- The rigid body of an idle roller that rests against painted or bare tank shells.
- A bought polyurethane sleeve, 120 mm outside, 92 mm bore and 100 mm long, is bonded onto it.
- It turns on two sealed ball bearings, 30 × 62 × 16 mm, one flush with each end. The outer rings turn with the roller and must not creep.
- A fixed 30 mm axle passes through.
- Load up to 11 kN, mostly at rest or turning slowly.
- The workshop is dusty, and the steel is exposed at the ends.
- 40 a year.

Sleeve and bearings settle the outside at 92 mm and the length at 100 mm; the inside is left to design. Each end has a seat 16 mm deep and 61.97 mm in diameter. The 0.03 mm of interference keeps the turning outer ring from creeping.

Between the seats the bore narrows to 54 mm. That gives each outer ring a 4 mm shoulder to press against, stays clear of the axle and lets a drift reach the far bearing. The wall is 15 mm at the seats and 19 mm between them, stiff enough to keep the seats round under 11 kN.

C45 tube of 95 mm outside and 50 mm bore needs little cutting on either side, so the core is turned from that. One-millimetre chamfers at both ends lead in the bearings and the sleeve. Zinc plating protects the exposed ends.

The part in build123d (millimetres):

```python
"""Tip core."""

from build123d import *

LEAD = 1
BEARING_PRESS = 0.03
TIP_W = 100
TIP_CORE = 92
TIP_BEARING = (30, 62, 16)
CUT = Mode.SUBTRACT
UP = (Align.CENTER, Align.CENTER, Align.MIN)


def rod(d, start, end, places=((0, 0),), plane=Plane.XY, mode=Mode.ADD):
    """Cylinders square to a plane, from start to end along its normal."""
    with Locations(*(plane.location * Pos(x, y, start) for x, y in places)):
        Cylinder(d / 2, end - start, align=UP, mode=mode)


CORE_SHOULDER = 4
d = TIP_CORE
width = TIP_W
bearing = TIP_BEARING

_, seat, depth = bearing
with BuildPart() as part:
    rod(d, -width / 2, width / 2)
    rod(seat - 2 * CORE_SHOULDER, -width / 2, width / 2, mode=CUT)
    rod(seat - BEARING_PRESS, width / 2 - depth, width / 2, mode=CUT)
    rod(seat - BEARING_PRESS, -width / 2, depth - width / 2, mode=CUT)
    rims = part.edges().filter_by(GeomType.CIRCLE).group_by(Axis.Z)
    chamfer(rims[0] + rims[-1], LEAD)

result = part.part
```
